- The vessel of a lidded food box. It holds at least 1 L to the brim: hot, frozen, acid or salty food.
- No more than 260 g and 79 mm high. 200,000 a year.
- Datum: box centre, and the top of the rim as z = 0.
- A lid skirt, 161 x 128 mm inside with 24.5 mm corners, drops over the rim and must be centred within 0.6 mm a side. Its edge, 167.2 x 134.2 mm outside, needs a stop at z = −4.4.
- A rubber lip presses on the rim along a 155 x 122 mm line with 21.5 mm corners, with 125 N.
- Four hooks, 60 mm long, one at the middle of each side, pull up with 70 N each. They need a smooth round catch, lowest at z = −6.9, 82.75 and 66.25 mm from the centre.
- Their tabs reach in to 77.2 and 60.7 mm. A fingertip must get behind the tab ends, at z = −24, 80.3 and 63.8 mm from the centre.

Acid, salt and washing call for 304 stainless. At this volume a seamless deep draw avoids welding and polishing corner seams. Sheet of 0.5 mm gives about 222 g; 0.6 mm would give 266 g, over the limit.

The body is 69 mm high and holds 1.1 L. Its depth stays under five corner radii, the inside bottom radius is 6.75 mm, and the walls open by 2 degrees, all for the draw.

The rim folds outward into a raised band of 160 x 127 mm, which leaves the skirt 0.5 mm a side. The band's top is the sealing land, flat under the lip's line. Outside it a ledge at −4.4 mm stops the lid. The ledge ends in a roll 2.5 mm across, which puts the catch at −6.9 mm and hides the cut edge from hooks and fingers.

A step 17 mm down moves the wall in by 2 mm. It stiffens the thin side and leaves nearly 7 mm behind the tab ends.

The part in CadQuery (millimetres):

```python
"""Body. Here z = 0 is the underside of the floor; the brief's datum, the top of the rim, is at z = HEIGHT.
With a flange, the edge stands out flat by so much, as it does before it is rolled."""

from math import copysign, cos, radians, sin, tan
import cadquery as cq

LENGTH, WIDTH, HEIGHT, CORNER = 168, 135, 69, 28
SHEET = 0.5
DRAFT, BOTTOM_FILLET = 2, 7
STEP_DROP, STEP_HIGH, STEP_WIDE, STEP_FILLET = 17, 3.5, 2, 3
LAND, LEDGE, LEDGE_DROP = 4.2, 4, 4.4  # the sealing land, and the ledge outside it, set low to centre the lid
BEND, ROLL = 1, 2.5  # inside radius of the rim's bends; diameter of its rolled edge
BODY_ROLL_TURN = 305
CORE_L, CORE_W = LENGTH - 2 * CORNER, WIDTH - 2 * CORNER
LAND_R = CORNER - LEDGE
MOUTH_R = LAND_R - LAND
ROLL_R = CORNER - ROLL / 2


def plan(r):
    """The outline at radius r from the corner centres."""
    return (
        cq.Workplane("XY")
        .moveTo(CORE_L / 2 + r, -CORE_W / 2)
        .line(0, CORE_W).tangentArcPoint((-r, r))
        .line(-CORE_L, 0).tangentArcPoint((-r, -r))
        .line(0, -CORE_W).tangentArcPoint((r, -r))
        .line(CORE_L, 0).tangentArcPoint((r, r))
        .close()
    )


def sheet_side(points, fillets, roll, offset):
    """The arcs (start, middle, end) of one side of the sheet, at offset to the left of its middle line."""
    arcs = []
    for a, b, c, r in zip(points, points[1:], points[2:], fillets):
        a, b, c = cq.Vector(a), cq.Vector(b), cq.Vector(c)
        u, v = (b - a).normalized(), (c - b).normalized()
        turn = copysign(1, u.cross(v).z)
        inward = (v - u).normalized()
        centre = b + inward * (2 * r / (u + v).Length)
        arms = [cq.Vector(-u.y, u.x) * turn, inward, cq.Vector(-v.y, v.x) * turn]
        arcs.append([centre - arm * (r - turn * offset) for arm in arms])
    if roll:
        r, turn = (ROLL - SHEET) / 2, copysign(1, roll)
        centre = cq.Vector(points[-1]) + cq.Vector(0, turn * r)
        angles = [0, radians(roll / 2), radians(roll)]
        arms = [cq.Vector(-sin(t), cos(t)) * turn for t in angles]
        arcs.append([centre - arm * (r - turn * offset) for arm in arms])
    return arcs


def sheet_ring(points, fillets, roll=0):
    """A ring of sheet whose middle line runs through points (radius, z), and may end in a roll."""
    (start_r, start_z), (end_r, end_z) = points[0], points[-1]
    profile = cq.Workplane("XZ", origin=(CORE_L / 2, -CORE_W / 2, 0)).moveTo(start_r, start_z + SHEET / 2)
    for start, middle, end in sheet_side(points, fillets, roll, SHEET / 2):
        profile = profile.lineTo(start.x, start.y).threePointArc(middle, end)
    if not roll:
        profile = profile.lineTo(end_r, end_z + SHEET / 2).lineTo(end_r, end_z - SHEET / 2)
    for start, middle, end in reversed(sheet_side(points, fillets, roll, -SHEET / 2)):
        profile = profile.lineTo(end.x, end.y).threePointArc(middle, start)
    return profile.lineTo(start_r, start_z - SHEET / 2).close().sweep(plan(start_r))


flange = 0

half, slope = SHEET / 2, tan(radians(DRAFT))
upper_r, upper_z = MOUTH_R + half - STEP_DROP * slope, HEIGHT - STEP_DROP
lower_r, lower_z = upper_r - STEP_WIDE, upper_z - STEP_HIGH
floor_r = lower_r - lower_z * slope
flat_r, ledge_z = floor_r - BOTTOM_FILLET - BEND, HEIGHT - LEDGE_DROP - half
wall = [(flat_r, half), (floor_r, half), (lower_r, lower_z), (upper_r, upper_z)]
rim = [(MOUTH_R + half, HEIGHT - half), (LAND_R - half, HEIGHT - half), (LAND_R - half, ledge_z),
       (ROLL_R + flange, ledge_z)]
fillets = [BOTTOM_FILLET] + 2 * [STEP_FILLET] + 3 * [BEND + half]

body = plan(flat_r).extrude(SHEET)  # flat floor
body = body.union(sheet_ring(wall + rim, fillets, 0 if flange else -BODY_ROLL_TURN))

result = body
```
